- Where a spotlight's wire tube meets the back of the lamp's metal cup, this part closes the hole and lines the tube up with it.
- Datum: the outside of the cup's back, which is 1 mm thick with an 8.4 mm hole.
- Inside the cup follow a 1.6 mm heat pad and a 1 mm circuit board, both with 8.4 mm holes. The lead turns sharply over the board's face, so nothing may stand above that.
- The tube is 6 mm across and comes straight down. It is sawn to length, and its end squeezes a silicone ring (5.5 mm outside, 4 mm long) down to 3.5 mm to take up the tolerance.
- The lead is 2.6 mm thick, in glass braid, and must not chafe.
- No load but the ring's squeeze.
- Visible; brushed nickel surroundings; about 55 °C. 80,000 a year.

Ring and tube end both have to sit inside this part. The squeezed ring takes 3.5 mm, and a socket 5.2 mm deep leaves 1.7 mm to guide the tube. All of that above the cup would make a tall lump, so the socket sinks into the neck: only a head of 11 x 3 mm shows, with a 0.4 mm chamfer.

The neck is 8 mm across and 3 mm long. It passes the cup and the pad and ends 0.6 mm short of the board's face, out of the way of the lead. Its wall beside the 6.2 mm socket is 0.9 mm.

A floor of 0.8 mm carries the ring. The lead leaves through a 3.6 mm bore, chamfered where it bends away.

Nothing loads the part, so it can be C360 brass, which turns quickly and cleanly. The neck is turned first, then the socket is bored from the other end. Tumbling takes off the burrs that would cut the braid, and nickel plating matches the tube.

The model, in CadQuery:

```python
"""Tube collar. In its socket the wire tube squeezes the gland ring, which centres the lead and takes up the tube's sawn length."""

import cadquery as cq

EDGE = 0.2
WIRE_BORE = 3.6
COLLAR_D = 11
COLLAR_H = 3
COLLAR_SOCKET_D = 6.2
COLLAR_SOCKET = 5.2
COLLAR_NECK_D = 8
COLLAR_NECK_L = 3

collar = (
    cq.Workplane("XY")
    .circle(COLLAR_D / 2)
    .extrude(COLLAR_H)
    .faces(">Z")
    .edges()
    .chamfer(2 * EDGE)
    .faces("<Z")
    .workplane()
    .circle(COLLAR_NECK_D / 2)
    .extrude(COLLAR_NECK_L)
    .faces(">Z")
    .workplane()
    .cboreHole(WIRE_BORE, COLLAR_SOCKET_D, COLLAR_SOCKET)
    .faces("<Z")
    .edges(cq.selectors.RadiusNthSelector(0))
    .chamfer(2 * EDGE)
)

result = collar
```
